Design the centre piece of a 66 g quadcopter. Heights are from the floor, x runs to the tail.

- Arms: four 3 x 3 mm carbon tubes on the diagonals, axes at 26.5 mm, inner ends 8.6 mm from centre. They must be removable and can't twist. Two 0.7 mm leads leave each inner end, plug already fitted.
- Board: underside at 32.8 mm, on grommets with 2.8 mm bores at (±17.5, 0) and (0, ±16.5), each held 3.4 mm high from 31.5 mm.
- Cell: 21 mm wide, top at 19.5 mm, rear end at x = 19, may swell 0.8 mm; slides in from the tail under a 12 x 5 x 4 mm foam pad.
- Cradle: meets you at 23.6 mm, with 1.5 mm pegs at (±3.6, ±14.5) and 1.4 mm screws at (0, ±16.5).
- Two 1.3 mm power leads run tailward at y = ±3.6, 28.7 mm up; a tug mustn't reach the board.

Worst load: 6.5 N up, 123.5 mm out on one arm. 100,000 a year.

The arm load rules. 6.5 N acts 102 mm beyond a clamp mouth at 21.6 mm, so 660 N mm enters a seat 13 mm deep: about 57 N at its mouth and 51 N at its inner end. I mould the frame in 30% glass-filled nylon, stiff enough for 1.25 mm clamp walls.

Each clamp is a square seat, 3.02 mm, slit along one side. The slit lets the leads in sideways with their plug on, and a screw from below draws it shut. A cross of ribs under the arms, and webs from the clamps to a central spine, carry the bending across a 0.9 mm plate.

Two keels reach down to 20.3 mm, leaving the cell its 0.8 mm to swell. Their tail ends are ramped so it slides in, and a sloping seat between them takes the foam.

Four ribbed posts give the grommets a shoulder at 31.5 mm and end at 34.9 mm, so the screw heads stop there and set the squeeze. A comb at the tail pinches the power leads by 0.1 mm.

The part in CadQuery (millimetres):

```python
"""Frame."""

import math
import cadquery as cq

ROTOR_XY = 80  # each rotor shaft from the centre, along x and y
ROTOR_R = ROTOR_XY * math.sqrt(2)
ROTORS = [("front left", 225, 6, -1), ("front right", 135, -10, 1), ("rear right", 45, -53, -1), ("rear left", 315, 35, 1)]
ARM_Z = 26.5
ARM_W = 3
ARM_LENGTH = 76
ARM_PLAY = 0.02  # in its square sockets, whose flats keep each rotor upright
WALL = 1
DRAFT = 1
LEAD_IN = 0.3
PILOT_D = 1.1
CLEAR_D = 1.6
NOSE_X = -37.5
SOCKET_DEPTH = 9
WIRE_HOLE = (2.4, 2)
ARM_END = ROTOR_R + NOSE_X + SOCKET_DEPTH - ARM_LENGTH  # the tube's inner end from the centre
PLATE_Z, PLATE_T, PLATE_X, PLATE_Y, PLATE_CORNER, PLATE_VENT_D, PLATE_VENT_R = 23.6, 0.9, 20, 37.6, 3, 6, 10.4
PLATE_TOP = PLATE_Z + PLATE_T
RIB_W, RIB_KNEE, RIB_END_H = 1.3, 13, 1  # the cross under the arms
KEEL_Y, KEEL_W, KEEL_X, KEEL_RAMP = 4.4, 0.9, 19.5, 5
CLAMP_WALL, CLAMP_LENGTH, CLAMP_SLIT, CLAMP_EDGE = 1.25, 14, 1, 0.8
CLAMP_W, CLAMP_MOUTH = ARM_W + 2 * CLAMP_WALL, ARM_END - WALL + CLAMP_LENGTH
CLAMP_TOP = ARM_Z + CLAMP_W / 2
EAR_R, EAR_Y, EAR_W, EAR_LENGTH, EAR_BOSS_D, EAR_BOSS_TOP = 18.4, 3.5, 3.6, 4.6, 3, 30.8
POST_D, POST_X, POST_Y, POST_SHOULDER, POST_RIB_D, POST_RIB_W = 2.8, 17.5, 16.5, 31.5, 4.8, 0.85
POSTS = [(POST_X, 0), (0, POST_Y), (-POST_X, 0), (0, -POST_Y)]
BOARD_T = 0.8
PAD_T = 1.5
PAD_SQUEEZE = 0.2
BOARD_Z = POST_SHOULDER + PAD_T - PAD_SQUEEZE
BOARD_TOP = BOARD_Z + BOARD_T
POST_TOP = BOARD_TOP + PAD_T - PAD_SQUEEZE
CELL_X = -2
CELL_LENGTH = 42
CELL_H = 7
CELL_Z = 12.5
CELL_SWELL = 0.8
CELL_END, RAIL_Z = CELL_X + CELL_LENGTH / 2, CELL_Z + CELL_H + CELL_SWELL
FOAM = (12, 5, 4)
FOAM_SLOPE = 6.5
PEG_D = 1.5
PEG_X = 3.6
PEG_Y = 14.5
POWER_PADS = [(13.4, 3.6), (10.3, -3.6)]
POWER_LEAD_D = 1.3
POWER_BEND = 4.1
COMB_T, COMB_TOP, COMB_PINCH = 1.2, 30.5, 0.1  # grips the power leads
COMB_Z = BOARD_Z - POWER_BEND


def lean(height, angle=DRAFT):
    return height * math.tan(math.radians(angle))


def level(z, x=0, y=0):
    return cq.Workplane("XY", origin=(x, y, z))


def turned(part, bearing):
    """The part, turned round z from +x to the bearing."""
    return part.rotate((0, 0, 0), (0, 0, 1), bearing)


def tube_socket(depth):
    """The arm's seat behind a lead-in, and the hole for the leads in the stop behind it"""
    width = ARM_W + ARM_PLAY
    seat = (
        cq.Workplane(cq.Plane((CLAMP_MOUTH, 0, ARM_Z), (0, 1, 0), (-1, 0, 0)))
        .rect(width + 2 * LEAD_IN, width + 2 * LEAD_IN)
        .workplane(offset=LEAD_IN)
        .rect(width, width)
        .workplane(offset=depth - LEAD_IN)
        .rect(width, width)
        .loft(ruled=True)
    )
    return seat.union(level(ARM_Z, CLAMP_MOUTH - depth - WALL / 2).box(WALL, *WIRE_HOLE))


def arm_sides():
    """Each arm's bearing, and the side of it on which its clamp has slit and screw: beside the cradle, where a driver reaches."""
    return [(bearing, 1 if bearing % 180 < 90 else -1) for _, bearing, _, _ in ROTORS]


def clamp_block(side):
    """For an arm along +x: the square seat's walls, and the ear for its screw."""
    height = CLAMP_TOP - PLATE_Z
    block = (
        level(PLATE_Z, CLAMP_MOUTH - CLAMP_LENGTH / 2)
        .rect(CLAMP_LENGTH, CLAMP_W + 0.1)
        .extrude(height, taper=DRAFT)
        .faces(">Z")
        .edges("|X")
        .fillet(CLAMP_EDGE)
    )
    length, width = EAR_LENGTH, EAR_Y + EAR_W / 2
    foot = cq.Sketch().rect(length, width).vertices().fillet(1.5)
    top = cq.Sketch().rect(length - 2 * lean(height), width - 2 * lean(height)).vertices().fillet(1.5)
    ear = (
        level(PLATE_Z, EAR_R, side * width / 2)
        .placeSketch(foot, top.moved(cq.Location(cq.Vector(0, 0, height))))
        .loft()
    )
    boss_h = EAR_BOSS_TOP - CLAMP_TOP
    boss = cq.Solid.makeCone(
        EAR_BOSS_D / 2, EAR_BOSS_D / 2 - lean(boss_h), boss_h, cq.Vector(EAR_R, side * EAR_Y, CLAMP_TOP)
    )
    return block.union(ear).union(cq.Workplane(obj=boss))


def clamp_room(side):
    """For an arm along +x: the tube's seat, and the slit that the leads pass through and the screw draws shut."""
    width = EAR_Y + EAR_W / 2 + 0.5
    slit = level(ARM_Z, CLAMP_MOUTH - CLAMP_LENGTH / 2, side * width / 2).box(CLAMP_LENGTH, width, CLAMP_SLIT)
    return tube_socket(CLAMP_LENGTH - WALL).union(slit)


def clamp_screw(side):
    """For an arm along +x: the clearance hole below the slit, and the pilot above it."""
    clear = cq.Solid.makeCylinder(CLEAR_D / 2, ARM_Z - PLATE_Z, cq.Vector(EAR_R, side * EAR_Y, PLATE_Z))
    pilot = cq.Solid.makeCone(
        PILOT_D / 2 - 0.03, PILOT_D / 2 + 0.02, EAR_BOSS_TOP - ARM_Z, cq.Vector(EAR_R, side * EAR_Y, ARM_Z)
    )
    return cq.Workplane(obj=clear).union(cq.Workplane(obj=pilot))


def post_pilot():
    """Down from the post's top: two tapered pins meet in the middle."""
    half = (POST_TOP - PLATE_Z) / 2
    mouth, waist = PILOT_D / 2 + lean(half, 0.35), PILOT_D / 2 - lean(half, 0.35)
    return (
        cq.Workplane("XZ", origin=(0, 0, POST_TOP))
        .polyline([
            (0, -2 * half - WALL),
            (mouth, -2 * half - WALL),
            (mouth, -2 * half),
            (waist, -half),
            (mouth, 0),
            (0, 0),
        ])
        .close()
        .revolve(360, (0, 0, 0), (0, 1, 0))
    )


def board_post():
    """Four ribs make the shoulder for a grommet; the screw seats on the spigot above them, which sets the squeeze."""
    height = POST_TOP - PLATE_TOP
    spigot = cq.Solid.makeCone(POST_D / 2 + lean(height, 0.6), POST_D / 2, height, cq.Vector(0, 0, PLATE_TOP))
    post = cq.Workplane(obj=spigot).edges(">Z").chamfer(0.2)
    rib_h = POST_SHOULDER - PLATE_TOP
    grow = 2 * lean(rib_h, 0.6)
    rib = level(PLATE_TOP).rect(POST_RIB_D + grow, POST_RIB_W + grow).extrude(rib_h, taper=0.6)
    for angle in (45, -45):
        post = post.union(turned(rib, angle))
    return post


frame = (
    level(PLATE_Z)
    .box(PLATE_X, PLATE_Y, PLATE_T, centered=(True, True, False))
    .edges("|Z")
    .fillet(PLATE_CORNER)
    .union(
        level(PLATE_Z)
        .box(2 * KEEL_X + WALL, 2 * (KEEL_Y + WALL), PLATE_T, centered=(True, True, False))
        .edges("|Z")
        .fillet(WALL)
    )
    .pushPoints([(0, PLATE_VENT_R), (-PLATE_VENT_R, 0), (0, -PLATE_VENT_R)])  # vents over the cell
    .circle(PLATE_VENT_D / 2)
    .cutThruAll()
    .rarray(2 * PEG_X, 2 * PEG_Y, 2, 2)
    .circle(PEG_D / 2 + 0.1)
    .cutThruAll()
)

# a cross under the arms, and webs from the clamps' closed sides to a spine, carry the arms' bending through the centre
rib_end = (
    cq.Workplane("XZ")
    .polyline([(RIB_KNEE, RAIL_Z), (CLAMP_MOUTH, RAIL_Z), (CLAMP_MOUTH, PLATE_Z - RIB_END_H)])
    .close()
    .extrude(RIB_W, both=True)
)
rib = (
    level(PLATE_Z)
    .workplane(invert=True)
    .rect(2 * CLAMP_MOUTH, RIB_W)
    .extrude(PLATE_Z - RAIL_Z, taper=DRAFT)
    .cut(rib_end)
    .cut(rib_end.mirror("YZ"))
)
for bearing in (45, 135):
    frame = frame.union(turned(rib, bearing))
web_y = (CLAMP_W - CLAMP_WALL) / 2
spine_w = RIB_W + 0.4
frame = frame.union(
    level(PLATE_TOP)
    .slot2D(2 * web_y * math.sqrt(2) + spine_w, spine_w)
    .extrude(CLAMP_TOP - PLATE_TOP, taper=DRAFT)
)
web_end = ARM_END - WALL / 2
for bearing, side in arm_sides():
    web = (
        level(PLATE_TOP, (web_y + web_end) / 2, -side * web_y)
        .rect(web_end - web_y, CLAMP_WALL - 0.05)
        .extrude(CLAMP_TOP - PLATE_TOP, taper=DRAFT)
    )
    frame = frame.union(turned(web, bearing))

# two keels keep an air gap over the cell, which slides in along their ramps
keel_ramp = (
    cq.Workplane("XZ")
    .polyline([(KEEL_X - KEEL_RAMP, RAIL_Z), (KEEL_X, RAIL_Z), (KEEL_X, PLATE_Z - RIB_END_H)])
    .close()
    .extrude(2 * KEEL_Y, both=True)
)
keels = (
    level(PLATE_Z)
    .workplane(invert=True)
    .pushPoints([(0, -KEEL_Y), (0, KEEL_Y)])
    .rect(2 * KEEL_X, KEEL_W)
    .extrude(PLATE_Z - RAIL_Z, taper=DRAFT)
    .cut(keel_ramp)
)
frame = frame.union(keels)

# ramp for the upper pad
slope = math.radians(FOAM_SLOPE)
run, fall = FOAM[0] * math.cos(slope), FOAM[0] * math.sin(slope)
frame = frame.union(
    cq.Workplane("XZ")
    .polyline([(CELL_END - run, PLATE_Z - fall), (CELL_END, PLATE_Z), (CELL_END - run - WALL, PLATE_Z)])
    .close()
    .extrude(FOAM[1] / 2, both=True)
)

# four slit clamps for the arms, screwed from below
for bearing, side in arm_sides():
    frame = (
        frame.union(turned(clamp_block(side), bearing))
        .cut(turned(clamp_room(side), bearing))
        .cut(turned(clamp_screw(side), bearing))
    )

# a comb pinches the power leads, so that a pull on them doesn't reach the board
comb = level(PLATE_TOP, POST_X).rect(COMB_T, 2 * (KEEL_Y + WALL)).extrude(COMB_TOP - PLATE_TOP, taper=DRAFT)
leads = cq.Workplane("YZ", origin=(POST_X, 0, COMB_TOP)).pushPoints([(y, 0) for _, y in POWER_PADS])
lead_w = POWER_LEAD_D - COMB_PINCH
comb = comb.cut(leads.slot2D(2 * (COMB_TOP - COMB_Z) + lead_w, lead_w, 90).extrude(COMB_T, both=True))
leads = cq.Workplane("YZ", origin=(POST_X, 0, COMB_TOP)).pushPoints([(y, 0) for _, y in POWER_PADS])
comb = comb.cut(leads.polygon(4, POWER_LEAD_D + 2 * LEAD_IN).extrude(COMB_T, both=True))
frame = frame.union(comb)

# posts for the board; the cradle's screws enter two of them from below
for x, y in POSTS:
    frame = frame.union(board_post().translate((x, y, 0))).cut(post_pilot().translate((x, y, 0)))

result = frame
```
